- Aims a small distance sensor at the floor beside a warehouse robot, from inside its plastic cover.
- Datum: the midpoint between two posts on the cover's upright inner side. The posts are 6 mm across, 33 mm apart on a level line, with holes for 2.9 mm tapping screws.
- The sensor's circuit board is 42 x 16 x 1.6 mm, with two 3.2 mm holes 33 mm apart on its long centre line.
- It must face outward and down at 45 degrees, to see under the cover's lower edge. The centre of its back belongs 22 mm below the posts and 11 mm further in than their tips.
- Keep the middle of the board's back free of metal.
- A caster swings past 34 mm below the posts.
- Load: only the board's few grams, and vibration. The angle must not drift.
- 12,000 a year.

A fixed 45-degree angle between two screw lines is one bend in a strip of sheet. I use 2 mm S235, laser-cut, bent once and zinc-plated. It keeps its angle under vibration, and no mould has to be paid for.

The upper strip is 44 mm wide and hangs on the posts through two 3.2 mm holes. The bend lies 11 mm below them. From there two legs lean inward, and the board's screws sit 16 mm along them: 11 + 16 x 0.71 = 22 mm down and 11 mm in, as asked.

Between the legs the sheet is cut away over 26 mm, so metal touches the board only near its ends. Each leg is 9 mm wide.

The legs are tapped M3. Two millimetres give four turns, enough for a board of a few grams, and save loose nuts in a place that fingers hardly reach. The legs end about 27 mm below the posts, clear of the caster.

The part in build123d (millimetres):

```python
"""Proximity bracket. The origin is midway between the tips of the posts; Y points up, and Z into the robot."""

from math import radians, tan
from build123d import *

LAMP_SCREWS = 56
PROX_BOARD = (42, 16)
PROX_SCREWS = 33
PROX_TILT, PROX_KNEE, PROX_LEG = 45, 11, 16  # the sensors look out and down under the cover's lower edge, clear of the casters
BRACKET_T = 2
Z = Vector(0, 0, 1)
SIDES = (1, -1)
CUT = Mode.SUBTRACT


def span(x0, x1, y0, y1, r=0):
    """A rectangle between two x and two y."""
    with BuildSketch() as sketch:
        with Locations(((x0 + x1) / 2, (y0 + y1) / 2)):
            RectangleRounded(abs(x1 - x0), abs(y1 - y0), r) if r else Rectangle(abs(x1 - x0), abs(y1 - y0))
    return sketch.sketch


def circles(d, points):
    with BuildSketch() as sketch:
        with Locations(*points):
            Circle(d / 2)
    return sketch.sketch


def prism(sketch, z0, z1, plane=Plane.XY, taper=0):
    with BuildPart() as body:
        with BuildSketch(plane.offset(z0)):
            add(sketch)
        extrude(amount=z1 - z0, taper=taper)
    return body.part


def k_factor(t, r):
    return 0.38 if r <= t else 0.43 if r <= 3 * t else 0.5


def allowance(angle, t, r):
    return radians(abs(angle)) * (r + k_factor(t, r) * t)


def deduction(angle, t, r=None):
    """How much shorter the blank is than its two legs, measured to the sharp corner of its underside."""
    r = r or t
    return 2 * (r + t * (angle > 0)) * tan(radians(abs(angle)) / 2) - allowance(angle, t, r)


def folded(blank, t, bends=()):
    """Sheet metal from its blank. A bend is (from, to, angle, inside radius); its flange lies to the left, outer bends first."""
    with BuildPart() as sheet:
        extrude(blank, amount=t, dir=Z)
        for start, end, angle, r in bends:
            along, length, zone = (Vector(end) - Vector(start)).normalized(), (Vector(end) - Vector(start)).length, allowance(angle, t, r)
            out = Z.cross(along)
            root = Plane(Vector(start) - out * zone / 2, x_dir=along, z_dir=Z)
            axis = Axis(root.origin + Z * (t + r if angle > 0 else -r), along if angle > 0 else -along)
            flange = Compound(sheet.part.intersect(prism(span(-1, length + 1, zone, 900), -400, 400, root)).solids())
            add(prism(span(-1, length + 1, 0, 900), -400, 400, root), mode=CUT)
            section = [f for f in sheet.faces() if abs((f.center() - root.origin).dot(out)) < 1e-4 and f.normal_at().dot(out) > 0.999]
            revolve(section, axis, abs(angle))
            add(flange.translate(-out * zone).rotate(axis, abs(angle)))
    return sheet.part


def blank_proximity_bracket():
    """Hangs on two bosses of a cover; its legs lean inward and carry the board."""
    short, half = deduction(PROX_TILT, BRACKET_T), PROX_BOARD[0] / 2 + 1
    line, row = short / 2 - PROX_KNEE, short - PROX_KNEE - PROX_LEG
    with BuildSketch() as blank:
        add(span(-half, half, row - 6, 6, 2))
        add(span(half - PROX_SCREWS - 2, PROX_SCREWS + 2 - half, row - 10, line + 6, 2), mode=CUT)
        add(circles(3.2, PROX_HOLES), mode=CUT)
        add(circles(3, [(x, row) for x, _ in PROX_HOLES]), mode=CUT)
    return blank.sketch, BRACKET_T, [((half, line), (-half, line), PROX_TILT, BRACKET_T)]


LAMP_HOLES, PROX_HOLES = ([(s * pitch / 2, 0) for s in SIDES] for pitch in (LAMP_SCREWS, PROX_SCREWS))

result = folded(*blank_proximity_bracket())
```
